- Holds the motor in the middle of a ducted underwater thruster, in the water flow. 300 a year.
- Datum: z along the shaft, 0 at mid-duct, positive toward the propeller's tail.
- Duct: bore 66, outside 78, from z = -25 to 25. The base may be let into its wall as far as radius 35.
- Bearing tube, carrying the stator: knurled root 8.08 across, from z = -21 to -13, with a 12 mm shoulder on z = -13.
- The propeller's hub, 34 across, turns from z = -12 on.
- Behind, a nose cone 34 across seats on z = -21 and is centred by a socket 15.4 across and 2 deep. In it turns a shaft collar, 10 across, from z = -21.85 backward. Two 2.2 mm tapping screws, 9.5 long, hold the cone to the base, at radius 11.8 and a quarter turn from the lead, with their heads on z = -23.5. The lead's way and its slot run on through the cone's side. A second slot, 3 wide and 2 deep, crosses the cone's seat in line with the lead and opens the socket to the water.
- The stator's 4.5 mm lead starts at radius 10.8 and must leave sideways. It already has a 17 mm fitting on its end.
- Water must run through the motor.
- Thrust 19 N either way, torque 0.3 N·m. Salt water.

A hub 34 mm across and 8 mm thick fills the space between nose cone and tube shoulder, and leaves 1 mm to the turning propeller. Four struts carry it. Each takes 19 / 4 = 4.8 N of thrust over 18 mm; on a rounded section 4 mm wide and 7.4 mm deep that is about 3 MPa, so they can stay thin in the flow. Their ends widen to 6.6 mm blocks that reach radius 34.8, let into the duct, with a pilot for a 2.2 mm screw in each.

Sintered PA12 suits the shape: the lead's curved way could not be drilled. That way opens outward through a 4.2 mm slot. The lead is squeezed in sideways, so its fitting never has to pass.

The 8 mm seat is reamed after sintering, since the knurled root is pressed into it. A ring 15 mm across and 1.5 mm high centres the nose cone and clears the collar by 0.7 mm. Notches in the ring let water in to the collar and the shaft's bearing; the motor's own water comes through the 1 mm gap between hub and propeller.

The model, in build123d:

```python
"""Small motor base."""

import functools
import math
from build123d import *

SIDES = (1, -1)
LEAD_IN = 0.4
FIT = 0.2  # the play on each side of a sintered piece
PILOT = {2.2: 1.7, 2.9: 2.3, 3.9: 3}  # for thread-forming screws
LARGE, SMALL = (104, 90), (78, 66)  # duct outside and bore
DUCT_L = 50
HUB_D, HUB_Z = 34, (-21, -13)
STRUT_T, STRUT_TIP, STRUT_SEAT = 4, (6.6, 9), 4  # tip block: width, reach; its seat under the duct's outside
SPIGOT_D, SPIGOT_H = 15, 1.5
TUBE_ROOT_D = 8
COLLAR_D = 10
NOSE_SCREW_R = 11.8
NOSE_SCREW_Z = -23.5
VENT_SLOT = (3, 2)
LEAD_D, LEAD_R, BEND = 4.5, 10.8, 3.1  # three cores of 0.75 mm2; every lead bends at 3.1 diameters
LEAD_BEND = BEND * LEAD_D
LEAD_SLOT = 4.2  # the lead is squeezed sideways through this into base and nose cone, with stator and fitting on its ends
DOWN = (Align.CENTER, Align.CENTER, Align.MAX)


def outline(*corners):
    """A sketch through corners, with their radii and chamfers."""
    with BuildSketch() as sketch:
        Polygon(*(c[:2] for c in corners), align=None)
        for u, v, *edge in corners:
            if edge:
                (fillet if edge[0] > 0 else chamfer)(sketch.vertices().sort_by_distance((u, v, 0))[0], abs(edge[0]))
    return sketch.sketch


def section(*corners):
    """The half section (r, z) of a round piece, to be revolved about z."""
    return outline(*corners).moved(Plane.XZ.location)


def across(y):
    """The plane at y, with x and z as its axes."""
    return Plane.XZ.offset(-y)


def prism(sketch, y0, y1, mode=Mode.ADD):
    """Extrudes a sketch in (x, z) from y0 to y1."""
    return extrude(sketch.moved(across(min(y0, y1)).location), amount=abs(y1 - y0), dir=(0, 1, 0), mode=mode)


def discs(spots, d):
    with BuildSketch() as sketch:
        with Locations(*spots):
            Circle(d / 2)
    return sketch.sketch


def panel(at, width, height, r):
    with BuildSketch() as sketch:
        with Locations(at):
            RectangleRounded(width, height, r)
    return sketch.sketch


def links(spots, width):
    """Round-ended bars from each spot to the next."""
    if len(spots) == 1:
        return discs(spots, width)
    with BuildSketch() as sketch:
        for a, b in zip(spots, spots[1:]):
            with Locations(((a[0] + b[0]) / 2, (a[1] + b[1]) / 2)):
                SlotCenterToCenter(math.dist(a, b), width, rotation=math.degrees(math.atan2(b[1] - a[1], b[0] - a[0])))
    return sketch.sketch


def seat(at, way):
    """Where a screw's head bears; way points out of its hole."""
    return Plane(at, z_dir=way).location


def bore(seats, d, depth):
    """Holes that go down from their seats."""
    with Locations(*seats):
        Cylinder(d / 2, depth, align=DOWN, mode=Mode.SUBTRACT)


def strut_screw_seats(duct):
    return [Rot(0, 0, 45 + 90 * k) * seat((duct[0] / 2 - STRUT_SEAT / 2, 0, sum(HUB_Z) / 2), (1, 0, 0)) for k in range(4)]


def nose_screw_seats():
    return [seat((0, k * NOSE_SCREW_R, NOSE_SCREW_Z), (0, 0, -1)) for k in SIDES]


def vent_slot():
    extrude(panel((0, 0), 2 * HUB_D, VENT_SLOT[0], 1).moved(Pos(0, 0, HUB_Z[0])), amount=-VENT_SLOT[1], mode=Mode.SUBTRACT)


def lead_way():
    """Room for the motor lead, which runs through the base and bends out sideways in the nose cone."""
    centre = Plane.XZ.location * Pos(LEAD_R + LEAD_BEND, HUB_Z[1] - 1)
    return Solid.make_torus(LEAD_BEND, LEAD_D / 2 + 0.4, major_angle=100).moved(centre * Rot(0, 0, 174))


def lead_slot():
    """Opens the lead's way outward, through the base and the rim of the nose cone."""
    slot = outline((LEAD_R, HUB_Z[1]), (LEAD_R, HUB_Z[1] - 1 - LEAD_BEND, LEAD_BEND), (LEAD_R + HUB_D / 2, HUB_Z[1] - 1 - LEAD_BEND), (LEAD_R + HUB_D / 2, HUB_Z[1]))
    prism(slot, -LEAD_SLOT / 2, LEAD_SLOT / 2, Mode.SUBTRACT)


def motor_base(duct):
    """Hub and four struts"""
    reach, thick = duct[0] / 2 - STRUT_SEAT - FIT, HUB_Z[1] - HUB_Z[0]
    with BuildPart() as base:
        with Locations((0, 0, sum(HUB_Z) / 2)), PolarLocations(reach - STRUT_TIP[1] / 2, 4, 45):
            Box(STRUT_TIP[1], STRUT_TIP[0], thick)
        for turn in (45, 135):
            with BuildSketch(Plane.YZ.rotated((0, 0, turn))):
                with Locations((0, sum(HUB_Z) / 2)):
                    SlotOverall(thick - 0.6, STRUT_T, rotation=90)
            extrude(amount=reach - STRUT_TIP[1] + 0.5, both=True)
        Cylinder(reach, DUCT_L, mode=Mode.INTERSECT)
        rear, pocket = HUB_Z[0] - SPIGOT_H, COLLAR_D / 2 + 0.7
        revolve(section((0, HUB_Z[0]), (pocket, HUB_Z[0]), (pocket, rear), (SPIGOT_D / 2, rear, -LEAD_IN), (SPIGOT_D / 2, HUB_Z[0]), (HUB_D / 2, HUB_Z[0]), (HUB_D / 2, HUB_Z[1]), (0, HUB_Z[1])), Axis.Z)
        bore([Pos(0, 0, HUB_Z[1])], TUBE_ROOT_D, thick)
        vent_slot()
        bore(strut_screw_seats(duct), PILOT[2.2], 10)
        bore(nose_screw_seats(), PILOT[2.2], 12)
        if duct == LARGE:  # the large thruster's lead runs straight on, into a longer nose
            bore([Pos(LEAD_R, 0, HUB_Z[1])], LEAD_D + 0.8, 12)
            extrude(links([(LEAD_R, 0), (HUB_D / 2, 0)], LEAD_SLOT).moved(Pos(0, 0, HUB_Z[1])), amount=-thick, mode=Mode.SUBTRACT)
        else:
            add(lead_way(), mode=Mode.SUBTRACT)
            lead_slot()
    return base.part


@functools.cache
def make_small_motor_base():
    return motor_base(SMALL)


result = make_small_motor_base()
```
